A stretched rubber loop holds the tips of a prosthetic gripper together. The wearer pulls it off forward, often in gloves, and must find it quickly if it drops in grass. This part is what the fingers take hold of.

Datum: the centre of the loop's arc, which lies in front of the tips, and the gripper's mid-plane.
- The loop's upper strand lies 24 to 33.5 mm from the centre, 13 to 16 mm above the mid-plane. Slack, it is 11 mm wide and 3.5 mm thick.
- The jaws' lips come within 21.5 mm of the centre, and the flat faces of the V between them within 20.6 mm. The jaws reach 10.75 mm above the mid-plane here, and must not be touched.
- A staple round the strand is the link to this part: 6 mm wide, with two legs 1.3 mm thick and 3.2 mm apart. The legs point forward and end 16.9 mm from the centre.
- The strand must stretch freely through the staple.
- Pull: 50 N. Nothing limits the room in front.
- 100 a year.

Gloved fingers want something thick, so the tab is a wedge 21 mm wide, 27.5 mm long and up to 25 mm high, narrowing toward its front end. Fine grooves cross its two sloping faces against slipping, and shallow pockets are let into its sides. It is orange, to show up in grass.

I print it in PA12, because the back is an awkward shape: it is cut away 0.1 mm clear of the rubber strand, and below that to 19.5 mm from the centre, 2 mm clear of the jaws' lips and 1.1 mm clear of the V between them. A cut to 20.4 mm would clear the lips by 1.1 mm, but the V by only 0.2 mm. Printing alone can be 0.3 mm out, so the tab might then touch the jaws.

Two slots take the staple's legs with 0.2 mm all round for glue. The legs reach about 7 mm beyond the strand. Counting only their four broad faces, one of them covered for just 2.6 mm, that is (3 x 7 + 2.6) x 6 = 142 mm², so 50 N puts 0.35 MPa on the glue. The rubber itself is never glued. On the jaws it has 0.1 mm of play all round, which is less than printing can be out, so staple and tab as printed may hold it. Before they are glued, both must be tried dry round the loop on the jaws, and filed inside the legs and on the tab's back until the strand stretches freely. Slack, it is lightly nipped between staple and tab, and comes free again as it is stretched on.

The model, in build123d:

```python
"""Pull tab. The origin is the gripper's pivot, in the mid-plane; y runs forward and z up. The brief's datum is LOOP_CENTRE."""

import math
from functools import cache
from build123d import *

BOND_GAP = 0.2
GRIP_HALF = 10  # half the thickness of the body
TIP_X = -2  # the jaws meet here
LOOP_CENTRE = (TIP_X, 132.5)
LOOP_R, LOOP_W, LOOP_T = 24, 9.5, 3  # as stretched on; it pinches flat things between the tips with about 25 N, and is pulled off for handles
COVER_T = 3
TAB_AT = (-1, 105.5, 8)
TAB_ROLL = 33
TAB_W = 21
TAB_SIDE = [(0, 9.5), (4, 12.5), (23, 9.3), (27.5, 5.5)]  # along, half height
TAB_POCKETS = [[(8, 9.5), (22, 7), (10, 3.8)], [(12, 1.3), (24.5, 4.3), (24.5, -4.3)], [(10, -0.8), (22, -6.8), (10, -9)]]
TAB_RIBS = 7
LINK_W, LINK_T, LINK_L = 6, 1.3, 18  # a staple round the loop, which stretches freely through it; its legs are glued in the tab
LINK_PLAY = 0.1


def polar(radius, angle, centre=(0, 0)):
    return (centre[0] + radius * math.cos(math.radians(angle)), centre[1] + radius * math.sin(math.radians(angle)))


def outline(corners, radius=0.0):
    """A face from its corners: (x, y), rounded by `radius`, or (x, y, its own radius)."""
    if sum(a[0] * b[1] - a[1] * b[0] for a, b in zip(corners, [*corners[1:], corners[0]])) < 0:
        corners = corners[::-1]
    points = [Vector(c[0], c[1]) for c in corners]
    turns = []
    for k, (corner, p) in enumerate(zip(corners, points)):
        r = corner[2] if len(corner) > 2 else radius
        u, v = (points[k - 1] - p).normalized(), (points[(k + 1) % len(points)] - p).normalized()
        half = math.acos(u.dot(v)) / 2
        turns.append((p + u * r / math.tan(half), p + (u + v).normalized() * (r / math.sin(half) - r), p + v * r / math.tan(half)) if r else (p,))
    edges = []
    for turn, following in zip(turns, turns[1:] + turns[:1]):
        edges += [Edge.make_three_point_arc(*turn)] if len(turn) > 1 else []
        edges.append(Edge.make_line(turn[-1], following[0]))
    return Face(Wire(edges))


def fan(inner, outer, start, end, centre=(0, 0)):
    """The part of a ring between two angles."""
    arcs = [[polar(r, a, centre) for a in (start, (start + end) / 2, end)] for r in (outer, inner)]
    return Face(Wire([Edge.make_three_point_arc(*arcs[0]), Edge.make_line(arcs[0][2], arcs[1][2]), Edge.make_three_point_arc(*arcs[1][::-1]), Edge.make_line(arcs[1][0], arcs[0][0])]))


def level(z):
    return Plane.XY.offset(z)


LOOP_HALF = GRIP_HALF + COVER_T
LINK_FRAME = Pos(TAB_AT[0], LOOP_CENTRE[1] - LOOP_R - LOOP_W - LINK_PLAY - LINK_T, LOOP_HALF + LOOP_T / 2)


def staple(grow=0.0):
    gap = LOOP_T + 2 * LINK_PLAY
    with BuildPart() as link:
        Box(LINK_W + 2 * grow, LINK_L + grow, gap + 2 * (LINK_T + grow), align=(Align.CENTER, Align.MIN, Align.CENTER))
        fillet(link.edges().filter_by(Axis.X).group_by(Axis.Y)[0], LINK_T)
        with Locations((0, LINK_T)):
            Box(2 * LINK_W, LINK_L, gap - 2 * grow, align=(Align.CENTER, Align.MIN, Align.CENTER), mode=Mode.SUBTRACT)
    return link.part


@cache
def make_pull_tab():
    legs = staple(BOND_GAP)
    frame = Pos(*TAB_AT) * Rot(0, TAB_ROLL, 0)
    side = frame * Plane.YZ.location
    with BuildPart() as tab:
        extrude(side * outline([*TAB_SIDE, *[(y, -z) for y, z in reversed(TAB_SIDE)]]), TAB_W / 2, both=True)
        chamfer([e for face in tab.faces().sort_by(SortBy.AREA)[-2:] for e in face.edges()], 1.5)
        for way in (1, -1):
            for pocket in TAB_POCKETS:
                extrude(side * Pos(0, 0, way * TAB_W / 2) * outline(pocket, 0.7), 2, both=True, mode=Mode.SUBTRACT)
            (y0, z0), (y1, z1) = TAB_SIDE[1:3]
            with Locations([side * Pos(y0 + (y1 - y0) * k / (TAB_RIBS + 1), way * (z0 + (z1 - z0) * k / (TAB_RIBS + 1))) for k in range(1, TAB_RIBS + 1)]):
                Cylinder(0.45, TAB_W - 5, mode=Mode.SUBTRACT)
        extrude(level(LOOP_HALF - LINK_T) * fan(LOOP_R - 4.5, 40, 200, 340, LOOP_CENTRE), 30, dir=(0, 0, -1), mode=Mode.SUBTRACT)  # clear of the jaws' lips and of the V between them
        extrude(fan(LOOP_R - LINK_PLAY, 40, 200, 340, LOOP_CENTRE), LOOP_HALF + LOOP_T + LINK_PLAY, dir=(0, 0, 1), mode=Mode.SUBTRACT)
        with Locations(LINK_FRAME):
            add(legs, mode=Mode.SUBTRACT)
    return tab.part


result = make_pull_tab()
```
